Rear wall of a plug-in bucket for two breakers in a motor control centre, indoors; 2,000 a year. Sizes in mm, x from the middle, z from the underside.

Top and bottom plates, 356 wide, 282 overall, butt on its front face; their side flanges run forward. M5 screws from behind: x ±164.5, z 15 and 267.

Four breaker supports in front, M5 screws from behind: x −116, −60, 45.5, 101.5; z 113.9 and 228.2.

On its back, M5 screws hold a contact block (±50, 132), the earth contact (45, 53 and 66) and lead cleats (±60, 196.3 and 266.3); a third sits on studs at (6.3, 222.8) and (35.7, 239.8).

Two bushings need 32 holes at (−22.5, 255) and (−17.5, 207.5). A guide pin's 8 spigot sits at (−60, 65), its shoulder 2.5 ahead of the back face.

Three bus contacts push the block forward with up to 140 N each. The panel carries earth current.

One sheet has to locate the breakers, contacts and guide pin, take the contacts' push and conduct to earth. It is 2 mm DC01, turret punched, bent and painted, with the pad under the earth contact left bare.

A flat sheet would bow. With 3 x 140 = 420 N near mid-height and 252 mm between the plates' screws, that is 420 x 252³ / (48 x 210,000 x 237) = 2.8 mm. Flanges 25 mm deep along both sides stiffen the edges, but the middle still bows between them. Held all round, a sheet of 252 x 356 would bow by about 0.162 x 420 x 252² / (210,000 x 2³) = 2.6 mm with the whole push at its centre. The outer contacts, 100 mm to either side, bow the centre only half as much as the middle one, which makes it 2.6 x (1 + 0.5 + 0.5) / 3 = 1.7 mm. The block's own stiffness and the breaker supports lessen this; how much is left must be measured on the first frame, with 420 N on the block. The flanges turn rearward, because the plates' flanges already fill the corners in front.

Plain 2 mm sheet holds only 2.5 turns of an M5 thread. Each of the eight threads therefore runs on through a drawn collar, 4 mm in all. The collars stand forward, which leaves the back flat for the block, cleats and earth contact.

The pin's shoulder seats in a boss pressed 2.5 mm forward, with a flat 23 mm across. Four feet and some small spare holes and slots complete the panel.

The part in build123d (millimetres):

```python
"""Back panel. Origin: on the front face, in the middle, level with the feet."""

from build123d import *

WIDTH = 356
HEIGHT = 282
FRAME_T = 2
BEND_R = 1.6
M3 = 3
M4 = 4
M5 = 5
CLEAR = {M3: 3.2, M4: 4.5, M5: 5.5}
TAPPED_H = {M4: 1.6, M5: 2}  # collars drawn out of the sheet, which lengthen its threads to 0.9 and 0.8 diameters
CORNER_SCREW = (164.5, 15)  # x, z
PANEL_GAP, PANEL_FLANGE = 6, 25
PANEL_FEET = {"bottom": ((-133, -88), (45, 133)), "top": ((-133, -88), (88, 133))}
PANEL_HOLES = (  # x, z, d
    (-36.5, 228, 4.5), (-37.5, 124, 3.5), (1.5, 124, 3.5), (162.5, 39, 3.5), (-89, 54, 3.5), (-81, 54, 3.5),
    (-89, 66.5, 3.5), (-128, 54, 3.5), (-128, 66.5, 3.5), (-167, 123, 4.5), (-167, 226, 4.5))
PANEL_FLANGE_HOLES, PANEL_FLANGE_HOLE_D = ((14, 44), (14, 238)), 4.5  # y, z on the rearward flanges
PANEL_FLANGE_SLOT_AT, PANEL_FLANGE_SLOT = (18, 167), (12, 4)
BOSS_AT, BOSS_D, BOSS_H, BOSS_HOLE = (-60, 65), 23, 2.5, 8.2
BUSHINGS = ((-22.5, 255), (-17.5, 207.5))  # x, z: for the left bay, for the right bay
BUSHING_HOLE = 32
BAYS_X, BAY_Z = (-88, 73.5), 171
SCREW_ROWS = 114.3
ROWS_Z = (BAY_Z - SCREW_ROWS / 2, BAY_Z + SCREW_ROWS / 2)
SUPPORT_SCREWS = 56
STAB_PITCH = 100
STAB_Z = 132
EARTH_X = 45
EARTH_SCREWS_Z = (53, 66)
CLEATS_X, CLEAT_Z = (-60, 60), (BUSHINGS[0][1] + BUSHINGS[1][1]) / 2  # they grip the outer phases' leads level with the bushings
CLEAT_SCREWS = 70
FORWARD = (0, -1, 0)


def front(y):
    """Sketch plane (x, z) at depth y, facing the front."""
    return Plane.XZ.offset(-y)


def side(x):
    """Sketch plane (y, z) at x, facing right."""
    return Plane.YZ.offset(x)


def level(z):
    return Plane.XY.offset(z)


def patch(u, v, radius=0):
    """A rectangle over the spans u and v."""
    with BuildSketch() as sketch:
        with Locations((sum(u) / 2, sum(v) / 2)):
            Rectangle(abs(u[1] - u[0]), abs(v[1] - v[0]))
        if radius:
            fillet(sketch.vertices(), radius)
    return sketch.sketch


def about(middle, width):
    return (middle - width / 2, middle + width / 2)


def outline(*corners):
    """A polygon through (u, v) or (u, v, corner radius)."""
    with BuildSketch() as sketch:
        Polygon(*[c[:2] for c in corners], align=None)
        for u, v, radius in (c for c in corners if len(c) == 3):
            fillet(sketch.vertices().sort_by_distance((u, v, 0))[0], radius)
    return sketch.sketch


def bent(path, thickness, radius=BEND_R):
    """The section of a sheet that is bent along the middle line path, with that inner radius."""
    points = [Vector(p) for p in path]
    ways = [(b - a).normalized() for a, b in zip(points, points[1:])]
    faces = {1: [], -1: []}
    for point, before, after in zip(points, ways[:1] + ways, ways + ways[-1:]):
        mitre = Vector(0, 0, 1).cross(before + after) * (thickness / 2 / (1 + before.dot(after)))
        turn = before.cross(after).Z
        for hand, corners in faces.items():
            corner = point + mitre * hand
            rounded = (radius if turn * hand > 0 else radius + thickness,) if abs(turn) > 1e-6 else ()
            corners.append((corner.X, corner.Y, *rounded))
    return outline(*faces[-1], *reversed(faces[1]))


def emboss(plane, top_d, height):
    """A round emboss with 45 degree walls that stands on plane."""
    with BuildPart() as cone:
        with Locations(plane):
            Cone(top_d / 2 + height, top_d / 2, height, align=(Align.CENTER, Align.CENTER, Align.MIN))
    return cone.part


def turned(*steps):
    """A round piece about z from steps (diameter, from, to)."""
    with BuildPart() as piece:
        with BuildSketch(Plane.XZ):
            for d, low, high in steps:
                add(patch((0, d / 2), (low, high)))
        revolve(axis=Axis.Z)
    return piece.part


def tapped_collar(d, place, way):
    """Gives the part in hand a thread d through the frame's sheet and through a collar that stands on the face at place."""
    face = Plane(place, z_dir=way)
    add(face * turned((d + FRAME_T, 0, TAPPED_H[d])))
    add(face * turned((d, -FRAME_T, TAPPED_H[d])), mode=Mode.SUBTRACT)


CORNER_SCREWS = [(s * CORNER_SCREW[0], z) for z in (CORNER_SCREW[1], HEIGHT - CORNER_SCREW[1]) for s in (-1, 1)]
SUPPORTS = [(x, z) for x in BAYS_X for z in ROWS_Z]
SUPPORT_SCREWS_AT = [(x + s * SUPPORT_SCREWS / 2, z) for x, z in SUPPORTS for s in (-1, 1)]
BLOCK_SCREWS_X = (-STAB_PITCH / 2, STAB_PITCH / 2)
CLEAT_SCREWS_AT = [(x, z) for x in CLEATS_X for z in about(CLEAT_Z, CLEAT_SCREWS)]
PANEL_THREADS = [*[(x, STAB_Z) for x in BLOCK_SCREWS_X], *[(EARTH_X, z) for z in EARTH_SCREWS_Z], *CLEAT_SCREWS_AT]

wall, mid = (WIDTH - FRAME_T) / 2, FRAME_T / 2
with BuildPart() as panel:
    extrude(level(PANEL_GAP) * bent([(-wall, PANEL_FLANGE), (-wall, mid), (wall, mid), (wall, PANEL_FLANGE)], FRAME_T),
            HEIGHT - 2 * PANEL_GAP)
    with BuildSketch(front(FRAME_T)):
        for span in PANEL_FEET["bottom"]:
            add(patch(span, (0, PANEL_GAP)))
        for span in PANEL_FEET["top"]:
            add(patch(span, (HEIGHT - PANEL_GAP, HEIGHT)))
    extrude(amount=FRAME_T)
    add(emboss(front(0).shift_origin((BOSS_AT[0], 0, BOSS_AT[1])), BOSS_D, BOSS_H))
    add(emboss(front(FRAME_T).shift_origin((BOSS_AT[0], FRAME_T, BOSS_AT[1])), BOSS_D, BOSS_H), mode=Mode.SUBTRACT)
    with BuildSketch(front(FRAME_T)):
        for x, z, d in (*PANEL_HOLES, (*BOSS_AT, BOSS_HOLE)):
            with Locations((x, z)):
                Circle(d / 2)
        with Locations(*BUSHINGS):
            Circle(BUSHING_HOLE / 2)
        with Locations(CORNER_SCREWS + SUPPORT_SCREWS_AT):
            Circle(CLEAR[M5] / 2)
    extrude(amount=FRAME_T + BOSS_H, mode=Mode.SUBTRACT)
    for x, z in PANEL_THREADS:
        tapped_collar(M5, (x, 0, z), FORWARD)
    with BuildSketch(side(0)):
        with Locations(*PANEL_FLANGE_HOLES):
            Circle(PANEL_FLANGE_HOLE_D / 2)
        with Locations(PANEL_FLANGE_SLOT_AT):
            SlotOverall(*PANEL_FLANGE_SLOT, rotation=90)
    extrude(amount=WIDTH / 2, both=True, mode=Mode.SUBTRACT)

result = panel.part
```
